Body of a sealed air gripper, 500 a year, used in coolant. Heights from the palm face, angles about the axis, millimetres.
- Piston: 57.6, 6.5 bar, underside at 49.5 to 37.5, recessed 9.5 for a stop.
- Stem: 15.95; ring 15.6×1.78; bush 16×18×10.
- Springs: seven, 14.1, radius 18.3, seated at 33, first at 270°.
- Wedge: arms 10 wide to radius 28, heights 4–30.5; hub flats at 8.7.
- Jaws: 90/210/330°, height 19; core 15×23, three 2.5×4.2 ribs a side, 15° flanks, pitch 7.5; travel 8; 51 N m tipping.
- Covers: radius 40.6; O-ring 31×1.5 in the back; M3 at ±18/±13.5, 3 mm pins at ±18.5/+7.5.
- Cap: height 56.6; M4, radius 34, 270°±38/77/104/160°; 5 mm dowels, radius 35, 0/180°; air at (±11, −32).
- Palm plate: 2.66, flush, its ends 1 thick from radius 38.2 outward; under it a 1 mm gasket, 3 wide, round the wedge's chamber; M4 at radius 12.6, 30/150/270°, and 33.7/±13.8 along/across jaws.
- Robot bolts: M6, radius 35, 30/150/270°; ejector pins 9.5, radius 22, same angles.
- Switches: 4 mm, radius 37.3, 45/135°.
- Hoses: M5.

One block holds cylinder and jaw guides, so the three jaws stay true to the piston's axis. I turn it from 7075-T6 bar, mill it, fine bore the cylinder and hard anodise it as a running surface.

The bore is 58 mm, which leaves 2.7 mm of wall to the mounting bolts' holes. The floor between cylinder and jaws is 4 mm thick, but only 2 mm under the springs' seats, and 1.1 mm where these cross the chip rooms. From it rises a 21 mm boss that holds the stem's bush and stops the piston.

The jaw guides are blind, so a form tool cannot pass through. They are milled near their form and sized by a punch, which runs out into a 2 mm chip room at each inner end. Play on the rib flanks is 0.03 mm. The wedge chamber fits the hub flats with 0.04 mm and clears the arms by 0.5 mm a side.

Bolt channels, 14 mm wide, let a key reach the robot's screws from the palm. The air drillings are 2.5 mm; the cross drilling to the piston's underside has a threaded mouth for a set screw.

The model, in CadQuery:

```python
"""Housing."""

from math import cos, radians, sin, tan
import cadquery as cq

JAW_H = 19
FRONT = 270
JAW_ANGLES = (90, 210, 330)
WEB_ANGLES = (FRONT, 30, 150)
GASKET_GAP = 0.8
LEAD_IN = 0.3
PITCH = {2: 0.4, 3: 0.5, 4: 0.7, 5: 0.8, 6: 1}  # ISO 261 coarse threads
CLEAR = {3: 3.4, 4: 4.5, 5: 5.5, 6: 6.6}  # ISO 273 medium holes
RUN_OUT = 2  # pitches of core hole under a blind thread
REAM_STOCK, REAM_ROOM = 0.2, 0.8  # the drilled hole under a reamed one is so much smaller and deeper
BODY_D, HOUSING_H = 80, 56.6
COLLAR_D, COLLAR_FLAT_R = 91, 40.5
LEDGE_H, COLLAR_H = 26, 42.7
ARM_W, ARM_CHAMFER = 43, 2
WEB_R, WEB_BLEND = 32.5, 20
SEAT_R, SEAT_H = 40.6, 38.5
CHANNEL_D = 14
FOOT_BLEND = 0.76  # where the cover seats and the bolt channels end under the collar
BOLT_R = 35  # three M6 bolts, each centred in its channel, and two dowels on a 70 circle
RIM_W = 2.3
EJECTOR_D, EJECTOR_R = 9.5, 22  # guide bores for the optional ejector star
EJECTOR_H = 24
CROSS_D, CROSS_H = 3.2, 12
PORT_X, PORT_H = 11, 49.5  # M5 ports: A (opens) on the right, B (closes) on the left
SPOT_D, SPOT_R = 11.3, 36.8
PORT_THREAD = 6.3  # takes ISO 16030 M5 fittings
AIR_D, AIR_Y = 2.5, -32
FEED_H = 37.2  # cross drilling from B to the underside of the piston
FEED_THREAD = 5.7
FEED_END_R = 23
VENT_X, VENT_H = 12.5, 30.3  # M5 purge port of the jaw chamber
VENT_THREAD, VENT_END_R = 6, 14.5
PORT_CHAMFER = 0.6
BORE_D, FLOOR_H = 58, 35
BORE_LEAD = (0.4, 1)  # radial and axial, for the seals
STEM_ROOM_D = 16.2
STEM_GROOVE_D, STEM_GROOVE_W, STEM_GROOVE_H = 18.9, 2.3, 34.3
BOSS_D, BOSS_H = 21, 47  # holds the bush, and stops the piston when the jaws are open
BUSH_D, BUSH_L = 18, 10  # ISO 3547 wrapped bush in an H7 seat
BUSH_H = BOSS_H - LEAD_IN - BUSH_L
CHAMBER_H = 31
CHAMBER_PLAY, CHAMBER_END_R = 0.5, 32.5  # beside the wedge's arms
HEAD_PLAY = 0.04  # three noses of the chamber guide the wedge by the ground flats of its hub, level with the hooks
CAP_SCREW_R = 34
CAP_THREAD = 9.2
CAP_SCREW_ANGLES = [FRONT + side * a for a in (38, 77, 104, 160) for side in (-1, 1)]
DOWEL_D = 5
DOWEL_DEPTH = 6.2
DOWEL_ANGLES = (0, 180)
SLOT_D, SLOT_W, SLOT_R, SLOT_ANGLES = 4.1, 3.3, 37.3, (45, 135)  # C-slots for 4 mm switches, open toward the palm
PLATE_T = 2.66
SILL_R = 38.6
SILL_H = 1.2
SILL_CORNER = 5
PALM_GASKET_W, PALM_GASKET_PLAY = 3, 0.4  # a band round the wedge chamber
PALM_GASKET_H = PLATE_T + GASKET_GAP
PALM_INNER_R, PALM_OUTER_R, PALM_OUTER_SPAN = 12.6, 33.7, 27.6
PALM_THREAD = 8.5
CORE_W, CORE_T = 15, 23
RIBS, RIB_PITCH, RIB_ROOT, RIB_HIGH, FLANK_ANGLE = 3, 7.5, 4.2, 2.5, 15
GUIDE_PLAY, CORE_PLAY = 0.03, 0.2  # a side: on flanks and crests, which are ground to suit each guide, and beside the core
GUIDE_END_R = 9.4
CHIP_ROOM_W, CHIP_ROOM_HIGH, CHIP_ROOM_CORNER, CHIP_ROOM_L = 20.6, 25.8, 5.5, 2  # the punch runs out here, and its chips drop into the chamber
HOOK_W = 10
WEDGE_D = 56
HUB_R, HUB_BLEND = 8.7, 4.1
SPRING_COUNT = 7
SPRING_R = 18.3
SPRING_H = 33
POCKET_D = 14.8
COVER_W = 45
COVER_T = 13.4
COVER_SCREW_SPAN = (36, 27)
COVER_THREAD = 5.3
COVER_PIN_D = 3
COVER_PIN_DEPTH = 4.2
COVER_PIN_AT = (18.5, 7.5)


def polar(r, angle, across=0):
    a = radians(angle)
    return (r * cos(a) - across * sin(a), r * sin(a) + across * cos(a))


BOLTS = [polar(BOLT_R, a) for a in WEB_ANGLES]
EJECTORS = [polar(EJECTOR_R, a) for a in WEB_ANGLES]
DOWELS = [polar(BOLT_R, a) for a in DOWEL_ANGLES]
CAP_SCREWS = [polar(CAP_SCREW_R, a) for a in sorted(CAP_SCREW_ANGLES)]
AIR_WAYS = [(PORT_X, AIR_Y), (-PORT_X, AIR_Y)]
SIDE_PORTS = [(PORT_X, PORT_H), (-PORT_X, PORT_H)]
SPRING_TURNS = [360 * k / SPRING_COUNT for k in range(SPRING_COUNT)]
SPRINGS = [polar(SPRING_R, FRONT + a) for a in SPRING_TURNS]
PALM_SCREWS = [polar(PALM_INNER_R, a) for a in WEB_ANGLES] + [polar(PALM_OUTER_R, a, side * PALM_OUTER_SPAN / 2) for a in JAW_ANGLES for side in (-1, 1)]
COVER_SCREWS = [(i * COVER_SCREW_SPAN[0] / 2, j * COVER_SCREW_SPAN[1] / 2) for i, j in ((1, 1), (-1, 1), (-1, -1), (1, -1))]
COVER_PINS = [(side * COVER_PIN_AT[0], COVER_PIN_AT[1]) for side in (-1, 1)]
RIB_LEVELS = [(k - (RIBS - 1) / 2) * RIB_PITCH for k in range(RIBS)]
CENTRE = [(0, 0)]


def cut_around(body, tool, angles):
    """Cut with the tool turned about the axis to each angle."""
    for a in angles:
        body = body.cut(tool.rotate((0, 0, 0), (0, 0, 1), a))
    return body


def facing(angle, r, height=0):
    """The upright plane at radius r that looks outward, with its y up."""
    return cq.Plane(origin=(*polar(r, angle), height), xDir=(*polar(0, angle, 1), 0), normal=(*polar(1, angle), 0))


def from_rear(height, points):
    """A plane that looks to the rear, and the points on it."""
    return cq.Plane(origin=(0, 0, height), xDir=(1, 0, 0), normal=(0, 0, 1)), points


def from_palm(height, points):
    """A plane that looks to the palm, and the points on it, where y is reversed."""
    return cq.Plane(origin=(0, 0, height), xDir=(1, 0, 0), normal=(0, 0, -1)), [(x, -y) for x, y in points]


def hole(body, plane, points, d, depth, mouth=0):
    places = body.copyWorkplane(cq.Workplane(plane)).pushPoints(points)
    if mouth:
        return places.cskHole(d, d + 2 * mouth, 90, depth)
    return places.hole(d, depth)


def core_depth(size, thread):
    return thread + RUN_OUT * PITCH[size]


def tapped(body, plane, points, size, thread, mouth=0):
    body = hole(body, plane, points, size - PITCH[size], core_depth(size, thread))
    return hole(body, plane, points, size, thread, mouth)


def reamed(body, plane, points, d, depth):
    body = hole(body, plane, points, d - REAM_STOCK, depth + REAM_ROOM)
    return hole(body, plane, points, d, depth, LEAD_IN)


def by_distance(wire):
    return sorted(wire.Vertices(), key=lambda v: v.Center().Length)


def three_arms(half, web, reach, blend, corner=0, round_ends=False):
    """Three arms, and the flat webs that blend into them."""
    root = (web - half * sin(radians(60))) / cos(radians(60))
    path = cq.Workplane("XY").moveTo(*polar(root, JAW_ANGLES[-1], half))
    for a in JAW_ANGLES:
        path = path.lineTo(*polar(root, a, -half)).lineTo(*polar(reach, a, -half))
        if round_ends:
            path = path.threePointArc(polar(reach + half, a), polar(reach, a, half))
        else:
            path = path.lineTo(*polar(reach, a, half))
        path = path.lineTo(*polar(root, a, half))
    outline = path.close().val()
    outline = outline.fillet2D(blend, by_distance(outline)[:6])
    if corner:
        outline = outline.fillet2D(corner, by_distance(outline)[-6:])
    return cq.Workplane(obj=outline).toPending()


def arms_outline(inset=0, reach=COLLAR_D / 2 + ARM_CHAMFER, corner=0):
    return three_arms(ARM_W / 2 - inset, WEB_R - inset, reach, WEB_BLEND + inset, corner)


def sill_outline():
    """The floor of the palm plate's recess, which ends at the three sills."""
    return arms_outline(RIM_W, SILL_R, SILL_CORNER)


def star_outline(play, reach):
    """The wedge seen along the axis."""
    return three_arms(HOOK_W / 2 + play, HUB_R + play, reach, HUB_BLEND)


def band_outline(width):
    """So far outside the chamber."""
    half, end = HOOK_W / 2 + CHAMBER_PLAY + width, CHAMBER_END_R - HOOK_W / 2 - CHAMBER_PLAY
    return three_arms(half, HUB_R + CHAMBER_PLAY + width, end, HUB_BLEND, round_ends=True)


def guide_points(play=0, core_play=0, high=CORE_T):
    """The multi-tooth section: a core with three trapezoidal ribs a side."""
    lean, side = tan(radians(FLANK_ANGLE)), CORE_W / 2 + core_play
    crest = CORE_W / 2 + RIB_HIGH + play
    half = lambda x: RIB_ROOT / 2 + play - (x - CORE_W / 2) * lean
    ribs = [(x, y + way * half(x)) for y in RIB_LEVELS for x, way in ((side, -1), (crest, -1), (crest, 1), (side, 1))]
    right = [(side, -high / 2), *ribs, (side, high / 2)]
    return right + [(-x, -y) for x, y in right]


GUIDE_HIGH = 2 * (CHAMBER_H - JAW_H)
GUIDEWAY = guide_points(GUIDE_PLAY, CORE_PLAY, GUIDE_HIGH)


def blended(outline, height):
    """A cut from the palm whose far end is rounded."""
    return outline.extrude(height).faces(">Z").edges().fillet(FOOT_BLEND)


seat = blended(cq.Workplane("XY").center(SEAT_R + COVER_T / 2, 0).rect(COVER_T, COVER_W), SEAT_H)
channel = blended(cq.Workplane("XY").circle(CHANNEL_D / 2), LEDGE_H)

# Arms, collar and band
housing = arms_outline().extrude(LEDGE_H).faces("<Z").edges().chamfer(ARM_CHAMFER)
collar = (
    cq.Workplane("XY", origin=(0, 0, LEDGE_H))
    .polyline([polar(2 * COLLAR_FLAT_R, a) for a in JAW_ANGLES])
    .close()
    .extrude(COLLAR_H - LEDGE_H)
)
housing = (
    housing.union(collar)
    .intersect(cq.Workplane("XY").circle(COLLAR_D / 2).extrude(COLLAR_H))
    .union(cq.Workplane("XY", origin=(0, 0, COLLAR_H)).circle(BODY_D / 2).extrude(HOUSING_H - COLLAR_H))
)

# Cover seats, bolt channels and the palm plate's recess
housing = cut_around(housing, seat, JAW_ANGLES)
for x, y in BOLTS:
    housing = housing.cut(channel.translate((x, y, 0)))
housing = housing.cut(arms_outline(RIM_W).extrude(SILL_H)).cut(sill_outline().extrude(PLATE_T))

# Gasket recess, wedge chamber and jaw guides
housing = housing.cut(band_outline(PALM_GASKET_W + PALM_GASKET_PLAY).extrude(PALM_GASKET_H))
# Close on the wedge's hub, and clear of its arms
housing = housing.cut(star_outline(HEAD_PLAY, WEDGE_D / 2).extrude(CHAMBER_H))
arm_room = (
    cq.Workplane("XY")
    .center(CHAMBER_END_R / 2, 0)
    .slot2D(CHAMBER_END_R, HOOK_W + 2 * CHAMBER_PLAY)
    .extrude(CHAMBER_H)
)
housing = cut_around(housing, arm_room, JAW_ANGLES)
gasket_floor = housing.faces("|Z").filter(lambda f: abs(f.Center().z - PALM_GASKET_H) < 0.01).val()
housing = housing.newObject(gasket_floor.innerWires()[0].Edges()).chamfer(LEAD_IN)
chip_room = cq.Sketch().rect(CHIP_ROOM_W, CHIP_ROOM_HIGH).vertices().fillet(CHIP_ROOM_CORNER)
for a in JAW_ANGLES:
    plane = facing(a, GUIDE_END_R, JAW_H)
    housing = housing.cut(cq.Workplane(plane).polyline(GUIDEWAY).close().extrude(SEAT_R - GUIDE_END_R))
    housing = housing.cut(cq.Workplane(plane).placeSketch(chip_room).extrude(CHIP_ROOM_L))

# Cylinder round the boss, stem bore with its seal groove and the bush's seat, and spring seats
boss, bore = BOSS_D / 2, BORE_D / 2
housing = housing.cut(
    cq.Workplane("XZ")
    .polyline([(0, BOSS_H), (boss, BOSS_H), (boss, FLOOR_H), (bore, FLOOR_H), (bore, HOUSING_H - BORE_LEAD[1]), (bore + BORE_LEAD[0], HOUSING_H), (0, HOUSING_H)])
    .close()
    .revolve(360, (0, 0, 0), (0, 1, 0))
)
housing = hole(housing, *from_palm(CHAMBER_H, CENTRE), STEM_ROOM_D, BUSH_H - CHAMBER_H)
housing = housing.cut(
    cq.Workplane("XY", origin=(0, 0, STEM_GROOVE_H - STEM_GROOVE_W / 2)).circle(STEM_GROOVE_D / 2).extrude(STEM_GROOVE_W)
)
housing = hole(housing, *from_rear(BOSS_H, CENTRE), BUSH_D, BOSS_H - BUSH_H, LEAD_IN)
housing = hole(housing, *from_rear(FLOOR_H, SPRINGS), POCKET_D, FLOOR_H - SPRING_H)

# Palm side holes
housing = hole(housing, *from_palm(LEDGE_H, BOLTS), CLEAR[6], HOUSING_H - LEDGE_H, LEAD_IN)
housing = tapped(housing, *from_palm(PLATE_T, PALM_SCREWS), 4, PALM_THREAD)
housing = hole(housing, *from_palm(0, EJECTORS), EJECTOR_D, EJECTOR_H)
for a in WEB_ANGLES:
    housing = hole(housing, facing(a, BOLT_R, CROSS_H), CENTRE, CROSS_D, BOLT_R - EJECTOR_R)

# Cover screws and pins
for a in JAW_ANGLES:
    plane = facing(a, SEAT_R, JAW_H)
    housing = tapped(housing, plane, COVER_SCREWS, 3, COVER_THREAD)
    housing = reamed(housing, plane, COVER_PINS, COVER_PIN_D, COVER_PIN_DEPTH)

# Rear face: cap screws, dowels, air drillings and switch slots
housing = tapped(housing, *from_rear(HOUSING_H, CAP_SCREWS), 4, CAP_THREAD)
housing = reamed(housing, *from_rear(HOUSING_H, DOWELS), DOWEL_D, DOWEL_DEPTH)
for place, level in zip(AIR_WAYS, (PORT_H, FEED_H)):
    housing = hole(housing, *from_rear(HOUSING_H, [place]), AIR_D, HOUSING_H - level)
switch_slot = (
    cq.Workplane("XY", origin=(SLOT_R, 0, LEDGE_H))
    .circle(SLOT_D / 2)
    .extrude(HOUSING_H - LEDGE_H)
    .union(
        cq.Workplane("XY", origin=(COLLAR_D / 2, 0, LEDGE_H))
        .rect(COLLAR_D - 2 * SLOT_R, SLOT_W)
        .extrude(HOUSING_H - LEDGE_H)
    )
)
housing = cut_around(housing, switch_slot, SLOT_ANGLES)

# Side ports, cross drilling and purge port
plane = facing(FRONT, SPOT_R)
housing = housing.cut(cq.Workplane(plane).pushPoints(SIDE_PORTS).circle(SPOT_D / 2).extrude(BODY_D / 2 - SPOT_R))
housing = tapped(housing, plane, SIDE_PORTS, 5, PORT_THREAD)
plane = facing(FRONT, COLLAR_FLAT_R)
feed, vent = [(-PORT_X, FEED_H)], [(VENT_X, VENT_H)]
housing = tapped(housing, plane, feed, 4, FEED_THREAD, PORT_CHAMFER)
housing = hole(housing, plane, feed, AIR_D, COLLAR_FLAT_R - FEED_END_R)
housing = tapped(housing, plane, vent, 5, VENT_THREAD, PORT_CHAMFER)
housing = hole(housing, plane, vent, AIR_D, COLLAR_FLAT_R - VENT_END_R)

result = housing
```
